The springy half of a key switch's contact pair is yours: 20 million a year, 50 million cycles, 10 mA. Heights are from the pin tips, y to the rear, x from the switch's axis.

Its terminal sits at (2.54, 5.08) for a 1.5 mm board hole, through a floor slot 1.0 × 0.35 mm, z 3.35 to 4.3. Sockets push up on it. Nylon keepers, rear faces at y 5.105, stand beyond |x| 3.95; ribs with front faces at y 5.155 stand at |x| 1.2 to 1.9. The side walls are at |x| 5.15, and the cover's rim is at z 8.9 beyond |x| 4.1.

Two cams, |x| 2.7 to 3.55, hold it back at y 3.57, z 10.75, on a 15 degree slope. As they let go, its contact, a 0.25 mm wire, moves 0.60 mm forward to a fixed one at x 0, z 10.85. The fixed plate spans |x| 1.8; ribs behind it, up to z 6.5, leave |x| 1.1 free.

Contact force: 0.1 to 0.2 N. On the cams: at most 0.35 N.

The force may rise by little over 0.60 mm, so the spring must be soft and well preloaded. One stamping in 0.15 mm phosphor bronze does it, with the contact wire welded on before bending.

- **Arm:** 1.5 mm wide, folded up from a second leg so that both bend, at about 0.25 N/mm. Free, it stands 11 degrees further forward, or 1.22 mm. That gives 0.30 N on the cams and 0.16 N on the contact. Stress is 0.30 × 6.35 / 0.0056 = 340 MPa. The fold's inner radius is 0.3 mm, twice the thickness.
- **Yoke:** it carries a middle pad for the contact and two kinked fingers that ride the cams, outside the fixed plate.
- **Back:** 9.2 mm wide. The keepers press it against the ribs, and its upper corners lie under the cover's rim.
- **Pin:** 0.8 mm wide, with barbs above. Flat, it would buckle at about 5 N, so a 0.1 mm deep bead stiffens it and runs up through the floor.

The model, in OpenSCAD:

```openscad
// Moving leaf, drawn as the cams hold it at rest. It leaves the die with its arm 11 degrees further forward.

$fn = 96;
EPS = 0.01;

CORNER_R = 0.3;
UNDER_Z = 3.35;
FLOOR_Z = 4.3;
SEAM_Z = 8.9;
MOVING_PIN = [2.54, 5.08];
PIN_W = 0.8;
BEAD_W = 0.35;
BEAD_H = 0.1;
BEAD_L = 4.6;
BEAD_Z = 2.95;
// the barbs bite into the floor
SHANK_W = 1.0;
SHANK_LEAD = 0.4;
BARB = 0.1;
BARB_Z = 3.9;
PIN_EDGE = [
    [PIN_W / 2, UNDER_Z - SHANK_LEAD],
    [SHANK_W / 2, UNDER_Z],
    [SHANK_W / 2 + BARB, BARB_Z],
    [SHANK_W / 2, BARB_Z],
    [SHANK_W / 2, FLOOR_Z + EPS]
];
LEAF_TOP_Z = SEAM_Z - 0.1; // the cover's rim keeps a socket from pushing the leaves up
LEAF_T = 0.15;
BEND_R = 0.3;
BACK_W = 9.2;
NECK_W = 1.5;
NOTCH_W = 2.3;
NOTCH_Z = 7.0;
FOLD_Z = 4.5;
ARM_Y = 4.15;
ARM_LEAN = 3;
// _S: along the arm from the fold
YOKE_W = 7.4;
YOKE_S = 4.3;
YOKE_H = 0.7;
PAD_W = 2.4;
PAD_S = 7.0;
FINGER_W = 1.2;
KINK_S = 5.2;
FINGER_ANGLE = 40;
FINGER_RISE = 1.5;
FINGER_TAIL = 1.0;

// y and z of a point s along the arm and out in front of it.
function on_arm(s, out = 0) = [
    ARM_Y + s * sin(ARM_LEAN) - out * cos(ARM_LEAN),
    FOLD_Z + s * cos(ARM_LEAN) + out * sin(ARM_LEAN)
];

FOLD_R = BEND_R + LEAF_T / 2;
KNEE_S = KINK_S + FINGER_RISE * cos(FINGER_ANGLE);
KNEE_OUT = FINGER_RISE * sin(FINGER_ANGLE);

function reversed(list) = [for (i = [len(list) - 1 : -1 : 0]) list[i]];
function run(a, b) = (b - a) / norm(b - a);
function normal(d) = [-d.y, d.x];

// One face of a bent sheet, offset to the left of its middle line
function strip_side(points, offset) =
    let (last = len(points) - 1)
    [
        points[0] + offset * normal(run(points[0], points[1])),
        for (i = [1 : last - 1])
            let (
                a = run(points[i - 1], points[i]),
                b = run(points[i], points[i + 1]),
                turn = atan2(cross(a, b), a * b),
                r = sign(turn) * FOLD_R,
                centre = points[i] - a * r * tan(turn / 2) + r * normal(a),
                heading = atan2(a.y, a.x),
                steps = ceil($fn * abs(turn) / 360)
            )
            for (k = [0 : steps])
                let (h = heading + turn * k / steps)
                centre + (offset - r) * [-sin(h), cos(h)],
        points[last] + offset * normal(run(points[last - 1], points[last]))
    ];

// Strip of sheet centred on x, its middle line through the y, z points with rounded bends.
module bent_strip(x, width, points) {
    translate([x, 0, 0])
        rotate([90, 0, 90])
            linear_extrude(height = width, center = true)
                polygon(concat(
                    strip_side(points, LEAF_T / 2),
                    reversed(strip_side(points, -LEAF_T / 2))
                ));
}

back_y = MOVING_PIN[1];

// Back plate, in x and z
module back_plate() {
    difference() {
        translate([-BACK_W / 2, FLOOR_Z])
            offset(r = CORNER_R)
                offset(delta = -CORNER_R)
                    square([BACK_W, LEAF_TOP_Z - FLOOR_Z]);
        translate([-NOTCH_W / 2, FLOOR_Z - EPS])
            square([NOTCH_W, NOTCH_Z - FLOOR_Z + EPS]);
    }
}

// Solder pin with its barbed shank
module pin() {
    translate([MOVING_PIN[0], 0]) {
        hull()
            for (z = [PIN_W / 2, FLOOR_Z - PIN_W / 2])
                translate([0, z])
                    circle(d = PIN_W);
        polygon(concat(PIN_EDGE, [for (p = reversed(PIN_EDGE)) [-p.x, p.y]]));
    }
}

// Bead with sloping sides, its narrow face at y = top.
module bead(top) {
    hull()
        for (side = [-1, 1])
            translate([MOVING_PIN[0], top, BEAD_Z + side * (BEAD_L - BEAD_W) / 2])
                rotate([-90, 0, 0]) {
                    cylinder(h = BEAD_H, r1 = BEAD_W / 2, r2 = BEAD_W / 2 + BEAD_H);
                    translate([0, 0, BEAD_H])
                        cylinder(h = EPS, r = BEAD_W / 2 + BEAD_H);
                }
}

// Back plate with the pin
module back() {
    // A bead stiffens the pin and runs up through the floor into the plate
    difference() {
        union() {
            translate([0, back_y, 0])
                rotate([90, 0, 0])
                    linear_extrude(height = LEAF_T, center = true) {
                        back_plate();
                        pin();
                    }
            bead(back_y - LEAF_T / 2 - BEAD_H);
        }
        bead(back_y + LEAF_T / 2 - BEAD_H);
    }
}

// Yoke with the contact pad between two followers
module yoke() {
    translate(concat([0], on_arm(YOKE_S)))
        rotate([90 - ARM_LEAN, 0, 0])
            linear_extrude(height = LEAF_T, center = true) {
                hull() {
                    for (side = [-1, 1])
                        translate([side * (YOKE_W / 2 - CORNER_R), CORNER_R])
                            circle(r = CORNER_R);
                    translate([-YOKE_W / 2, CORNER_R])
                        square([YOKE_W, YOKE_H - CORNER_R]);
                }
                translate([-PAD_W / 2, 0])
                    square([PAD_W, PAD_S - YOKE_S]);
            }
}

tip = on_arm(
    KNEE_S + FINGER_TAIL * cos(FINGER_ANGLE),
    KNEE_OUT - FINGER_TAIL * sin(FINGER_ANGLE)
);

union() {
    back();

    // Folded spring arm: both of its legs flex
    bent_strip(0, NECK_W, [
        [back_y, NOTCH_Z + EPS],
        [back_y, FOLD_Z],
        on_arm(0),
        on_arm(YOKE_S + EPS)
    ]);

    yoke();

    for (x = [(YOKE_W - FINGER_W) / 2, (FINGER_W - YOKE_W) / 2])
        bent_strip(x, FINGER_W, [
            on_arm(YOKE_S + YOKE_H - EPS),
            on_arm(KINK_S),
            on_arm(KNEE_S, KNEE_OUT),
            tip
        ]);
}
```
